Please design the rear cover of a servo motor. It closes the encoder to IP67 and carries two connectors on top. Measure from the joint face and the shaft axis, seen from behind.

- Spigot to fit over: 71.97 mm, 4.3 mm long, with an O-ring.
- Fixing: four M4 x 10 screws, 7 mm heads, at 23.5 right and 39 up, repeated by quarter turns.
- Inside: a 64 mm round board whose rear face is at 13.9 mm; lead loops reach 21.9 mm.
- Encoder connector: 22.5 mm square flange, four M2.5 screws on a 17.5 mm square, centre 16.5 left and 14.75 back. Its 12 mm body and the tails hang up to 8.5 mm below the flange, which sits on a gasket 0.8 mm thick when squeezed.
- Battery socket plate: 21 mm square, centre 8 right and 14.75 back, two M3 screws 7.25 mm off centre each way, front left and rear right, 12 mm opening.

Yearly need: 12,000.

A thin cup with a thick, flat connector seat suits die casting at this volume, so it is A380 with walls of about 2.5 mm, drafted so that the outer die half pulls off rearward. One slide forms the top of the pad and its two openings.

The cup is 26 mm long. Its inner floor lies at 23.5 mm, 1.6 mm behind the lead loops. The mouth is bored to 72 mm for 4.5 mm, so the spigot does not bottom before the faces meet.

I mill the pad 43.5 mm above the axis. The encoder connector's tails then end at 43.5 + 0.8 - 8.5 = 35.8 mm, clear of the board's 32 mm radius. The pad stops 18.5 mm to the right, which leaves 1.5 mm to the nearest screw head. On the left it runs out to 28 mm, under the whole connector flange. The outside is painted, with the machined faces masked.

CAD program (CadQuery, mm):

```python
"""Encoder cover."""

import math
import cadquery as cq

DRAFT, CORE_DRAFT = 1, 2  # degrees, outside and on cores
STOCK = 0.5  # left on the castings for turning and milling
PITCH = {2.5: 0.45, 3: 0.5, 4: 0.7, 5: 0.8}
CLEAR = {2.5: 2.7, 3: 3.2, 4: 4.5, 5: 5.5}
HOUSING_D = 115
NECK_D = 82
EAR_AT, EAR_W, EAR_TOP = 23.5, 10.5, 44.5
COVER_SCREW_AT = (EAR_AT, 39)
COVER_THREAD = 4
COVER_SPIGOT_D = 72
COVER_SPIGOT_L = 4.5
COVER_FLANGE_T, COVER_L, COVER_D, COVER_WALL = 3.5, 26, 76, 2.5
PAD_FROM, PAD_TO, PAD_TOP = -28, 18.5, 44
PAD_AT = (COVER_FLANGE_T + COVER_L) / 2
PAD_FACE, PAD_FACE_FROM = PAD_TOP - STOCK, COVER_FLANGE_T - 0.4  # milled for the gaskets
SIGNAL_ACROSS = -16.5
SIGNAL_HOLES = 17.5
CAP_ACROSS = 8
CAP_HOLES = 14.5
SIGNAL_OPENING, BACKUP_OPENING, SIGNAL_DEPTH, CAP_DEPTH = 15, 12, 6.2, 5.3


def lean(length, angle=DRAFT):
    return length * math.tan(math.radians(angle))


def quarters(x, y):
    return [(x, y), (-y, x), (-x, -y), (y, -x)]


def corners(across, along):
    return [(x * across / 2, y * along / 2) for x, y in quarters(1, 1)]


def revolved(points, plane="XZ"):
    """A half section through (radius, height), revolved about the plane's vertical axis."""
    return cq.Workplane(plane).polyline(points).close().revolve(360, (0, 0, 0), (0, 1, 0))


def drill_depth(thread, depth):
    return round(depth + 2 * PITCH[thread], 1)


def tapped(thread, depth):
    """A blind tapped hole, from y = 0 down: the thread, the tap drill's run-on and its point."""
    r, core, deep = thread / 2, (thread - PITCH[thread]) / 2, drill_depth(thread, depth)
    return revolved([(0, 0), (r, 0), (r, -depth), (core, -depth), (core, -deep), (0, -deep - lean(core, 20))], "XY")


def ear():
    """One of the four ears that take the encoder cover's screws."""
    footprint = cq.Sketch().rect(18, EAR_W).vertices().fillet(1.5)
    return (
        cq.Workplane("YX", origin=(EAR_AT, EAR_TOP - 18 / 2, COVER_FLANGE_T))
        .placeSketch(footprint)
        .extrude(COVER_FLANGE_T + STOCK, taper=CORE_DRAFT)
    )


COVER_MOUTH = [(COVER_SPIGOT_D / 2 + 0.4, 0), (COVER_SPIGOT_D / 2, 0.8), (COVER_SPIGOT_D / 2, COVER_SPIGOT_L)]


def cover_room():
    mouth, floor = COVER_SPIGOT_D / 2 - 0.3, COVER_L - COVER_WALL
    room = revolved([(0, -STOCK), (mouth, -STOCK), (mouth - lean(floor, 1.5), floor), (0, floor)])
    return room.faces(">Z").edges().fillet(1.5)


def cover_casting():
    """Parted behind the flange; one slide forms the pad's top and its two openings."""
    neck, cup, depth = NECK_D / 2, COVER_D / 2, COVER_L - COVER_FLANGE_T
    cover = revolved([
        (0, -STOCK), (neck - 0.15, -STOCK), (neck, COVER_FLANGE_T),
        (cup, COVER_FLANGE_T), (cup - lean(depth), COVER_L), (0, COVER_L),
    ])
    cover = cover.edges(cq.selectors.RadiusNthSelector(1)).fillet(0.8)
    for angle in (0, 90, 180, 270):
        cover = cover.union(ear().rotate((0, 0, 0), (0, 0, 1), angle))
    pad = (
        cq.Workplane("ZX", origin=(0, PAD_TOP, 0))
        .polyline([
            (COVER_FLANGE_T, PAD_FROM - lean(depth)), (COVER_L, PAD_FROM),
            (COVER_L, PAD_TO - lean(depth)), (COVER_FLANGE_T, PAD_TO),
        ])
        .close()
        .extrude(-22)
    )
    cover = cover.union(pad).faces(">Z").edges("not >Y").fillet(1.5)
    cover = cover.cut(cover_room())
    for across, diameter in ((SIGNAL_ACROSS, SIGNAL_OPENING), (CAP_ACROSS, BACKUP_OPENING)):
        opening = cq.Workplane("XZ", origin=(across, PAD_TOP, PAD_AT)).circle(diameter / 2).extrude(21, taper=2.2)
        cover = cover.cut(opening)
    return cover


SIGNAL_SCREWS = [(SIGNAL_ACROSS + x, PAD_AT + z) for x, z in corners(SIGNAL_HOLES, SIGNAL_HOLES)]
CAP_SCREWS = [(CAP_ACROSS + side * CAP_HOLES / 2, PAD_AT + side * CAP_HOLES / 2) for side in (-1, 1)]

cover = cover_casting()
cover = cover.cut(revolved([*COVER_MOUTH, (0, COVER_SPIGOT_L), (0, -1), (HOUSING_D / 2, -1), (HOUSING_D / 2, 0)]))
cover = cover.cut(
    cq.Workplane("XY")
    .pushPoints(quarters(*COVER_SCREW_AT))
    .circle(CLEAR[COVER_THREAD] / 2)
    .extrude(COVER_FLANGE_T + 1)
)
cover = cover.cut(
    cq.Workplane("XY", origin=(0, PAD_FACE, PAD_FACE_FROM))
    .box(COVER_D, 2, COVER_L, centered=(True, False, False))
)
for x, z in SIGNAL_SCREWS:
    cover = cover.cut(tapped(2.5, SIGNAL_DEPTH).translate((x, PAD_FACE, z)))
for x, z in CAP_SCREWS:
    cover = cover.cut(tapped(3, CAP_DEPTH).translate((x, PAD_FACE, z)))

result = cover
```
